- Moving member of a 25 mm bore swing clamp: air drives it 26 mm, a cam inside turns it 90 degrees, and it carries the arm.
- Datum: piston underside, mm upwards, lowered position.
- Cylinder: roof at 37; upper air enters at the roof outside a 20 mm circle and must stay open. Rod bearing 14 across, from 40.2 to 45.2.
- Rod seals: O-ring 14 × 1.5 in a groove from 38.2 to 40.2; U-cup 14 × 18 from 45.2, its wiper lip ending at 48.8.
- Piston seal 25 × 19 × 2; split guide ring 22 inside, 24.94 outside, 3.38 wide.
- Fixed cam shaft, 8.97 across, reaches 34.1.
- Ball carrier: 17.035 across, from 3.5 to 9.1; below it a threaded block M18 × 0.75, 3.3 high.
- Arm: 13 mm socket from 53 to 58, seated on the rod's end; M6 screw reaches 7.4 in.
- Loads: 337 N at 35 mm from the axis; 3.75 N m of torque.
- Chips and coolant outside; 2,000 a year.

I turn piston and rod in one piece, so there is no joint to leak or work loose. C45 lets me induction harden the running face, then grind and hard chrome it against chips.

The roof at 37 mm less 26.2 mm of stroke leaves 10.8 mm for the piston. A collar 20 mm across and 0.5 mm high lands on the roof and keeps the air's gap open around it.

The cavity for the cam is 9.3 mm across and leaves 2.3 mm of rod wall. At 337 × 35 = 11.8 N m that part sees 56 MPa. Between the cavity and the arm's screw hole 3.7 mm of steel stay solid, so no air escapes there.

The carrier's seat is ground to 17 H6 for a press fit. Under the seal's groove it leaves only 1.0 mm of steel.

The end is a 12.94 mm spigot with a flat face for the arm. A 30 degree ramp below it lets the rod enter its seals without cutting them.

The model, in FreeCAD:

```python
"""Piston rod."""

import math
import FreeCAD as App
import Part
from FreeCAD import Vector

BORE, ROD_D = 25, 14
CLAMP_STROKE = 12
SWING_STROKE = 14
STROKE, OVERTRAVEL = CLAMP_STROKE + SWING_STROKE, 0.2  # 26 +1/0: four turned faces at 0.05 each cannot shorten it
EDGE, LEAD_IN = 0.5, 0.3
SEAL_RAMP = 30  # degrees, wherever a seal is pushed over an edge
PITCH = {4: 0.7, 5: 0.8, 6: 1, 18: 0.75, 28: 1}  # DIN 13; M18 and M28 are fine threads
ROOF_Z = 53
COVER_Z = 0.2
COVER_H = 15.8
PISTON_Z = COVER_Z + COVER_H
PISTON_H = ROOF_Z - STROKE - OVERTRAVEL - PISTON_Z
ROD_PLAY, ROD_L, ROD_FULL_TO = 0.1, 58, 52.4  # chrome and anodising take up 0.065 of the play
PISTON_D, COLLAR_D, COLLAR_H, ROD_ROOT_R = 24.5, 20, 0.5, 0.5
WEAR_Z = 2.3
WEAR_W = 3.5
WEAR_ROOT = 22
SEAL_Z, SEAL_W, SEAL_ROOT = 6.8, 2.5, 19  # groove for a piston seal 25 x 19
CAVITY_D, CAVITY_L = 9.3, 36
BLOCK_M, BLOCK_RELIEF_Z, BLOCK_RELIEF_W, BLOCK_RELIEF_D = 18, 3.3, 1.3, 18.3
SPIGOT_D, SPIGOT_PLAY = 13, 0.06
ARM_SCREW_M = 6
ROD_TAP = 11
ROD_DRILL = 14
BUSH_Z = 3.5
BUSH_D = 17
BUSH_H = 5.6


def tap_drill(m):
    return m - PITCH[m]


def drill_point(d):
    """Length of a 118 degree drill's point."""
    return d / 2 / math.tan(math.radians(59))


def ramp(wide_d, narrow_d):
    """Length of a seal's ramp between two diameters."""
    return (wide_d - narrow_d) / 2 / math.tan(math.radians(SEAL_RAMP))


def turned(*points):
    """A solid of (radius, height) corners, revolved about Z."""
    corners = [Vector(r, 0, z) for r, z in points]
    profile = Part.Face(Part.makePolygon(corners + corners[:1]))
    return profile.revolve(Vector(0, 0, 0), Vector(0, 0, 1), 360)


def ring(inner_d, outer_d, z, width):
    return turned((inner_d / 2, z), (outer_d / 2, z), (outer_d / 2, z + width), (inner_d / 2, z + width))


def drilling(d, depth, thread=0, thread_depth=0, mouth=0):
    """The room of a blind hole along -Z, with its point, its thread and the chamfer at its mouth."""
    hole = turned((0, 0), (0, -depth - drill_point(d)), (d / 2, -depth), (d / 2, 0))
    if thread:
        hole = hole.fuse(Part.makeCylinder(thread / 2, thread_depth, Vector(0, 0, -thread_depth))).removeSplitter()
    if mouth:
        r = max(d, thread) / 2
        hole = hole.fuse(Part.makeCone(r, r + mouth, mouth, Vector(0, 0, -mouth))).removeSplitter()
    return hole


piston, rod, spigot, core_d = PISTON_D / 2, (ROD_D - ROD_PLAY) / 2, (SPIGOT_D - SPIGOT_PLAY) / 2, tap_drill(BLOCK_M)
crown, seat_from = PISTON_H - COLLAR_H, BLOCK_RELIEF_Z + BLOCK_RELIEF_W
cavity, screw_hole = drilling(CAVITY_D, CAVITY_L), drilling(tap_drill(ARM_SCREW_M), ROD_DRILL, ARM_SCREW_M, ROD_TAP, LEAD_IN)

# Piston, stop collar, rod, ramp for the seals, spigot for the arm
piston_rod = turned(
    (0, 0), (piston - EDGE, 0), (piston, EDGE), (piston, crown - LEAD_IN), (piston - LEAD_IN, crown), (COLLAR_D / 2, crown),
    (COLLAR_D / 2, PISTON_H), (rod, PISTON_H), (rod, ROD_FULL_TO), (spigot, ROD_FULL_TO + ramp(2 * rod, 2 * spigot)),
    (spigot, ROD_L - LEAD_IN), (spigot - LEAD_IN, ROD_L), (0, ROD_L))
rod_root = [e for e in piston_rod.Edges
            if isinstance(e.Curve, Part.Circle)
            and math.isclose(e.Curve.Radius, rod, abs_tol=1e-6)
            and math.isclose(e.Curve.Center.z, PISTON_H, abs_tol=1e-6)]
piston_rod = piston_rod.makeFillet(ROD_ROOT_R, rod_root)
piston_rod = piston_rod.cut(ring(WEAR_ROOT, BORE, WEAR_Z, WEAR_W))
piston_rod = piston_rod.cut(ring(SEAL_ROOT, BORE, SEAL_Z, SEAL_W))
# Thread of the retaining block, its relief, and the bushing's seat
piston_rod = piston_rod.cut(turned(
    (0, 0), (BLOCK_M / 2 + LEAD_IN, 0), (BLOCK_M / 2, LEAD_IN), (BLOCK_M / 2, BLOCK_RELIEF_Z), (BLOCK_RELIEF_D / 2, BLOCK_RELIEF_Z),
    (BLOCK_RELIEF_D / 2, seat_from), (core_d / 2, seat_from), (BUSH_D / 2, seat_from + EDGE),
    (BUSH_D / 2, BUSH_Z + BUSH_H), (0, BUSH_Z + BUSH_H)))
# The cavity for the cam shaft is part of the release chamber, and breathes through the bushing
piston_rod = piston_rod.cut(cavity.rotated(Vector(0, 0, 0), Vector(1, 0, 0), 180))
piston_rod = piston_rod.cut(screw_hole.translated(Vector(0, 0, ROD_L)))

result = piston_rod.removeSplitter()
Part.show(result)
```
